We need the seat that carries a front swivel caster in a welded steel robot frame. Take the swivel axis as origin, x outward, y toward the robot's front end, and z = 0 at the caster's mounting face.

- Caster: plate 88 x 68 mm below the seat, four M8 screws from below on 70 (x) by 50 (y).
- Bulkhead: 6 mm S355, upright face at y = -76.
- Inner wall: upright face at x = -75.
- Gusset: 6 mm plate centred on x = 78, its top edge at z = 0, from y = -76 to -14; 69 mm high at the bulkhead.
- A scanner housing stands across the outer corner, its flat back on the line x + y = 77.

The wheels push up with as much as 4 kN, up to 28 mm off the swivel axis in any direction. Casters wear and must be changed without opening the robot. Indoor use, 100 a year.

The seat has steel on three sides, so a flat plate welded to bulkhead, wall and gusset is enough. I use 12 mm S355, laser-cut and tapped, and coated with the frame.

The worst case is the wheels trailing away from the bulkhead: 4 kN at 76 + 28 = 104 mm gives 416 N m. If the 156 mm bulkhead edge carried all of that alone, the bending stress would be 111 MPa in the plate, but 444 MPa in the 6 mm bulkhead, and S355 yields at 355. So the wall and gusset are no mere reserve: they stand edge-on to the load, and must be welded to the plate to carry it. Even if the gusset took the whole 416 N m, its 69 mm of height at the bulkhead would keep the bending stress in it to 87 MPa. The plate's thickness also gives the M8 screws 12 mm of thread. With the threads in the plate, the caster comes off from below.

The plate runs from x = -75 to 81, which covers the gusset's top, and from y = -76 to 42. Its outer corner is cut at 45 degrees on x + y = 73, which leaves 3 mm to the scanner housing.

The model, in FreeCAD:

```python
"""Caster shelf, about the swivel axis. z = 0 is the middle of its thickness, 6 mm above the caster's mounting face."""

import FreeCAD as App
import Part
from FreeCAD import Vector

DOWN = Vector(0, 0, -1)
CORNERS = [(1, -1), (-1, -1), (1, 1), (-1, 1)]  # signs of x and y at a rectangle's corners
PLATE_T = 6
SHELF_T = 12
BULKHEAD_Y = 323
END_Y = BULKHEAD_Y + PLATE_T / 2
CASTER_X = 265
CASTER_Y = 402
CASTER_HOLES = (70, 50)
SHELF_END = 444
SHELF_CORNER = 740
GUSSET_X = 343
WELL_X = 187


def square(a, b):
    """Four points on a rectangle of a x b."""
    return [(i * a / 2, j * b / 2) for i, j in CORNERS]


x0 = WELL_X + PLATE_T / 2
x1 = GUSSET_X + PLATE_T / 2
y0 = END_Y
y1 = SHELF_END

corners = [(x0, y0), (x1, y0), (x1, SHELF_CORNER - x1), (SHELF_CORNER - y1, y1), (x0, y1)]
outline = Part.makePolygon([Vector(x, y, -SHELF_T / 2) for x, y in corners + corners[:1]])
piece = Part.Face(outline).extrude(Vector(0, 0, SHELF_T))
rounded = [e for e in piece.Edges if (e.CenterOfMass - Vector(x0, y1, 0)).Length < 0.01]
piece = piece.makeFillet(10, rounded)
piece.translate(Vector(-CASTER_X, -CASTER_Y, 0))

holes = [Part.makeCylinder(8 / 2, SHELF_T, Vector(x, y, SHELF_T / 2), DOWN) for x, y in square(*CASTER_HOLES)]
piece = piece.cut(holes)

result = piece
Part.show(result)
```
